A tracked robot's battery, 50 kg and 420 x 400 mm in plan, hangs on a 480 x 460 mm hatch that closes an opening of 484 x 464 mm (corner radius 14) in the hull's 6 mm steel floor. We need the piece that stands on the floor's upper face round this opening, gives the hatch's 24 mm wide foam seal a flat face level with that upper face, and holds sixteen M6 screws that come up from below and end 10 mm above it. From the opening's middle the screws lie at 0, ±114 and ±228 mm lengthwise and 0, ±109 and ±218 across, on the outer rectangle only; the pack must pass through, blows of 3 g occur, the bay must stay watertight, there is room to 266 mm lengthwise and 262 across, and 100 are needed a year.

The piece must seal, hold threads and give back the stiffness that the big opening takes from the floor. A flat ring of S235 does all three and welds to the hull without trouble. It is laser-cut, and the threads are tapped in a jig.

I make it 10 mm thick, so each M6 screw has its full 10 mm of thread. Pack and hatch, about 60 kg at 3 g, pull with only 110 N on each screw, so strength isn't the question.

The inner opening is 432 x 412 mm. That leaves 6 mm round the pack, which is guided roughly as it rises, and covers the whole width of the foam. Outside, the ring measures 516 x 496 mm and laps the floor by 16 mm all round, enough for a tight weld. Its outer corners have a radius of 30, concentric with the floor's.

The model, in build123d:

```python
"""Hatch frame. Welded tight on the floor, round its opening, which it stiffens again; it guides the pack up to its socket."""

from build123d import *

RIM_T = 10
LID_LAND = 24
BATTERY = (420, 400, 200)
BATTERY_ROOM = 6
HATCH_WAY = BATTERY[0] + 2 * BATTERY_ROOM, BATTERY[1] + 2 * BATTERY_ROOM
HATCH, HATCH_PLAY, HATCH_LAP = (HATCH_WAY[0] + 2 * LID_LAND, HATCH_WAY[1] + 2 * LID_LAND), 2, 16  # its play in the floor's opening, and the frame's lap on the floor
HATCH_SCREWS = sorted({((HATCH[0] - LID_LAND) * i / 4, (HATCH[1] - LID_LAND) * j / 4) for i in range(-2, 3) for j in range(-2, 3) if 2 in (abs(i), abs(j))})
CUT = Mode.SUBTRACT


def holes(d, places):
    """Round holes in the sketch that is being drawn."""
    with Locations(*places):
        Circle(d / 2, mode=CUT)


def hatch_outline(grown=0):
    RectangleRounded(HATCH[0] + 2 * grown, HATCH[1] + 2 * grown, 12 + grown)


with BuildPart() as frame:
    with BuildSketch():
        hatch_outline(HATCH_PLAY + HATCH_LAP)
        RectangleRounded(*HATCH_WAY, 12, mode=CUT)
        holes(6, HATCH_SCREWS)
    extrude(amount=RIM_T)

result = frame.part
```
